Each of a clock's 28 segments is turned by a micro servo that must go in from the front without tools and come out the same way; 56,000 holders a year fix them behind a 2 mm panel.

Datum: the panel's rear face, and the segment's middle along the servo's axis, plus toward the output. The axis runs 12 mm ahead of that face. The case is 12.2 mm wide, spans -11.4 to +11.3 and ends 4.7 mm behind the panel. Its rear ear spans +4.5 to +7, with a 2 mm hole 7.2 mm behind the panel. The servo can shift only 1.4 mm along its axis.

The panel's window runs from -15 to +12.7, 15 mm wide, with 2.2 mm holes at -2, 12 mm to each side. Circuit boards rest 4.9 mm behind the panel, with screws at -5.3, also 12 mm out. A 9.2 x 5.3 mm plug on a flat 1.1 mm lead passes to the rear, the lead at -14.4. A jam gives 0.15 N m.

Black ABS suits a part with a spring in it, and this quantity pays for a mould. The holder is a pocket round the case's far end, and a rim locates it in the window with 0.2 mm of play.

The servo drops in, then slides 1.3 mm so that its ear passes over a 1.85 mm peg. One wall is a finger 1.2 mm thick. Its pad stands 0.25 mm into the case's place and presses the case against the opposite wall with about 1 N, which squares the segment. A 0.9 mm barb snaps in behind the case.

The floor has a 6.5 x 12.4 mm opening for the plug and a hook whose 1 mm slot grips the lead. Each 4.9 mm post has holes for a holder screw and a board screw side by side, so boards need no standoffs.

All of this is formed by two mould halves without slides; the open end, where steel meets steel, leans 3 degrees. The pocket and rim hold 6.7 mm of the case's depth, so a jam puts at least 0.15 / 0.0067 = 22 N on their walls, which needs a test.

The model, in build123d:

```python
"""Servo holder. x along the servo's axis, z rearward from the carrier's back."""

import math
from build123d import *

DRAFT = 1
POCKET_DRAFT = 0.6
SHUT_OFF = 3  # draft where a mould's cavity and core shut on each other
LEAD_IN, ROOT_R = 0.4, 0.4  # chamfers at mouths; radii in the mouldings' inside corners
SHEET = 2
CARRIER_Y = 31.5
CARRIER_BACK = CARRIER_Y + SHEET
FLAP_Y, FLAP_REACH = 7.5, 14  # the shown face: behind the front, and ahead of its axis
AXIS_Y = FLAP_Y + FLAP_REACH
SERVO_L, SERVO_W, SERVO_UP, SERVO_DOWN = 22.8, 12.2, 6.8, 15.9
SERVO_AXIS = 6.1  # from the nearer end of the case
EAR_T = 2.5
EAR_PITCH = 27.8
WIRE, LEAD_EXIT = 1.1, 4  # one wire of the flat lead; its outlet above the case's foot
SERVO_SHIFT = 4.5  # the ears, along the axis from the segment's middle
SERVO_FOOT = SERVO_SHIFT - SERVO_DOWN
LEAD_BEND = 3.5
LEAD_FOOT = SERVO_FOOT + LEAD_EXIT - 2 * LEAD_BEND  # where the lead runs rearward
WINDOW_HEAD = 12.7
WINDOW_W = 15
WINDOW_R = 1.2
SCREW_ACROSS, SCREW_ALONG = 12, -2
SCREW_PILOT = 1.6
POST_ALONG, POST_D, POST_H = -5.3, 4.6, 4.9  # each post takes a board's screw close beside the holder's own
HOLDER_WALL, RIM_FOOT, SEAT_PLAY, RIM_PLAY = 1.2, -13.4, 0.1, 0.2
WING_L, WING_W, BRACE_ALONG, BRACE_T = 16.5, POST_D + 1, 1.7, 1.6  # a wing lies evenly under its post
WING_ALONG = (POST_ALONG + SCREW_ALONG) / 2
HOLDER_FLOOR = AXIS_Y + SERVO_L - SERVO_AXIS - CARRIER_BACK
HOLDER_H = HOLDER_FLOOR + HOLDER_WALL
POCKET_W, POCKET_Y = SERVO_W + 2 * SEAT_PLAY, -SEAT_PLAY  # the case lies against the wall at +y, which squares the flap
POCKET_HEAD = SERVO_SHIFT + SERVO_UP + SEAT_PLAY
EAR_FACE = SERVO_SHIFT + EAR_T + SEAT_PLAY
PEG_D, PEG_L, PEG_WALL_W = 1.85, 1.3, 7  # the rear ear slides over a peg
PEG_Z = HOLDER_FLOOR + (EAR_PITCH - SERVO_L) / 2
SERVO_SLIDE = PEG_L  # less than the gap between two flaps' points
EAR_SLOT = SERVO_SHIFT - SERVO_SLIDE - 0.3
FINGER_ROOT, FINGER_SLIT, FINGER_RAMP = -1.2, 1.4, 2
PAD_GRIP, PAD_L, BARB, BARB_PLAY = 0.25, 1.8, 0.9, 0.15
FINGER_Y, BARB_FACE = POCKET_Y - POCKET_W / 2, SERVO_FOOT - BARB_PLAY
PLUG_WAY = (-10.5, -4)  # opening in the floor, through which the servo's plug goes straight to the rear
LEAD_SLOT, LEAD_SLOT_L = WIRE - 0.1, 4.4  # in a hook that grips the lead and keeps its loop clear of the flap
HOLDER_FOOT = LEAD_FOOT - LEAD_SLOT / 2 - HOLDER_WALL


def slope(degrees):
    return math.tan(math.radians(degrees))


def span(x0, x1, width):
    """A rectangle from x0 to x1, centred across."""
    with Locations(((x0 + x1) / 2, 0)):
        Rectangle(x1 - x0, width)


def holder_body():
    """The holder's outer block, before its pocket is sunk."""
    with BuildPart() as block:
        with BuildSketch() as plan:
            with Locations((0, POCKET_Y)):
                span(HOLDER_FOOT, POCKET_HEAD + HOLDER_WALL, POCKET_W + 2 * HOLDER_WALL)
            fillet(plan.vertices().group_by(Axis.X)[-1], HOLDER_WALL)
        extrude(amount=HOLDER_H, taper=DRAFT)
        draft(block.faces().sort_by(Axis.X)[0], Plane.XY.offset(HOLDER_FLOOR), SHUT_OFF)  # the open end
    return block.part


def holder_pilots():
    return [(x, way * SCREW_ACROSS) for x in (SCREW_ALONG, POST_ALONG) for way in (-1, 1)]


def holder_finger():
    """As moulded. It is lower than the posts, so that it can spring aside under a board."""
    lean, flare, tip = slope(DRAFT) * HOLDER_FLOOR, slope(POCKET_DRAFT) * HOLDER_FLOOR, BARB_FACE - HOLDER_WALL
    with BuildPart() as finger:
        for z, outside, inside in ((0, 0, flare), (HOLDER_FLOOR, lean, 0)):
            with BuildSketch(Plane.XY.offset(z)):
                with Locations((0, FINGER_Y - (HOLDER_WALL - outside + inside) / 2)):
                    span(tip - lean + outside, FINGER_ROOT, HOLDER_WALL - outside - inside)
        loft()
        for start, length, rise in ((BARB_FACE, PAD_L, PAD_GRIP), (tip, HOLDER_WALL, BARB)):  # pad and barb, ramped from the mouth
            top, root = rise - SERVO_W / 2, FINGER_Y - lean
            with BuildSketch(Plane.YZ.offset(start)):
                Polygon((root, 0), (top, FINGER_RAMP), (top, HOLDER_FLOOR), (root, HOLDER_FLOOR), align=None)
            extrude(amount=length, dir=(1, 0, 0))
    return finger.part


block, finger = holder_body(), holder_finger()
beyond = HOLDER_FOOT - 1
with BuildPart() as holder:
    add(block)
    with BuildSketch() as rim:  # pilots in the window
        span(RIM_FOOT, WINDOW_HEAD - RIM_PLAY, WINDOW_W - 2 * RIM_PLAY)
        fillet(rim.vertices().group_by(Axis.X)[-1], WINDOW_R - RIM_PLAY)
    extrude(amount=-SHEET)
    with BuildSketch():  # wings
        with Locations((WING_ALONG, 0)):
            RectangleRounded(WING_L, 2 * SCREW_ACROSS + WING_W, WING_W / 2)
    extrude(amount=HOLDER_WALL)
    with BuildSketch():  # posts
        with Locations((WING_ALONG, -SCREW_ACROSS), (WING_ALONG, SCREW_ACROSS)):
            SlotCenterToCenter(SCREW_ALONG - POST_ALONG, POST_D)
    extrude(amount=POST_H, taper=DRAFT)
    wings = holder.faces().filter_by(Plane.XY).filter_by_position(Axis.Z, HOLDER_WALL - 0.01, HOLDER_WALL + 0.01)
    fillet([e for wing in wings for e in (*wing.inner_wires()[0].edges(), min(wing.edges(), key=lambda e: abs(e.center().Y)))], ROOT_R)
    with BuildSketch():  # a brace from each post to its wall
        with Locations((0, -SCREW_ACROSS), (0, SCREW_ACROSS)):
            span(SCREW_ALONG, BRACE_ALONG + BRACE_T / 2, BRACE_T)
        with Locations((BRACE_ALONG, 0)):
            Rectangle(BRACE_T, 2 * SCREW_ACROSS)
    extrude(amount=POST_H - LEAD_IN, taper=DRAFT)
    for z, flare in ((HOLDER_FLOOR, 0), (-SHEET, slope(POCKET_DRAFT) * (HOLDER_FLOOR + SHEET))):  # pocket, open toward the lead
        with BuildSketch(Plane.XY.offset(z)):
            with Locations((0, POCKET_Y)):
                span(beyond, POCKET_HEAD + flare, POCKET_W + 2 * flare)
    loft(mode=Mode.SUBTRACT)
    mouth = holder.edges().group_by(Axis.Z)[0].filter_by(Axis.X).sort_by(Axis.Y)[1:-1]
    chamfer(mouth, 0.3)
    fillet(holder.edges().filter_by(Axis.X).filter_by_position(Axis.Z, HOLDER_FLOOR - 0.01, HOLDER_FLOOR + 0.01), ROOT_R)
    with BuildSketch():  # room for the finger, with a round-ended slit on each side of it
        with Locations((0, FINGER_Y - HOLDER_WALL / 2)):
            span(beyond, FINGER_ROOT, HOLDER_WALL + 2 * FINGER_SLIT)
        with Locations((FINGER_ROOT, FINGER_Y + FINGER_SLIT / 2), (FINGER_ROOT, FINGER_Y - HOLDER_WALL - FINGER_SLIT / 2)):
            Circle(FINGER_SLIT / 2 - 0.1)
    extrude(amount=HOLDER_H, both=True, mode=Mode.SUBTRACT)
    with BuildSketch(Plane.XY.offset(HOLDER_FLOOR)):  # through the floor: the ear's slot, the plug's way, and the hook's slot
        with Locations((0, POCKET_Y)):
            span(EAR_SLOT, EAR_FACE, POCKET_W)
            span(*PLUG_WAY, POCKET_W)
        with Locations((0, -(LEAD_SLOT_L + POCKET_W / 2) / 2)):
            span(beyond, PLUG_WAY[0], POCKET_W / 2)
        with Locations((LEAD_FOOT, -LEAD_IN)):
            Rectangle(LEAD_SLOT, LEAD_SLOT_L)
        with Locations((LEAD_FOOT, -LEAD_SLOT_L / 2)):
            RegularPolygon(LEAD_SLOT / 2 + LEAD_IN, 4)
    extrude(amount=HOLDER_WALL, both=True, mode=Mode.SUBTRACT)
    add(finger)
    with BuildSketch(Plane.XY.offset(HOLDER_H)):  # wall that carries the peg
        span(EAR_FACE, EAR_FACE + HOLDER_WALL, PEG_WALL_W)
    extrude(amount=PEG_Z + PEG_D / 2 + LEAD_IN - HOLDER_H)
    with BuildSketch(Plane.YZ.offset(EAR_FACE)):
        with Locations((0, PEG_Z)):
            Circle(PEG_D / 2)
    extrude(amount=-PEG_L)
    chamfer(holder.edges(Select.LAST).filter_by(GeomType.CIRCLE).sort_by(Axis.X)[0], 0.3)
    with Locations(*[(x, y, POST_H) for x, y in holder_pilots()]):
        Hole(SCREW_PILOT / 2)
    ends = [e for e in holder.edges().filter_by(GeomType.CIRCLE) if abs(e.radius - SCREW_PILOT / 2) < 0.01]
    chamfer(ends, 0.3)

result = holder.part
```
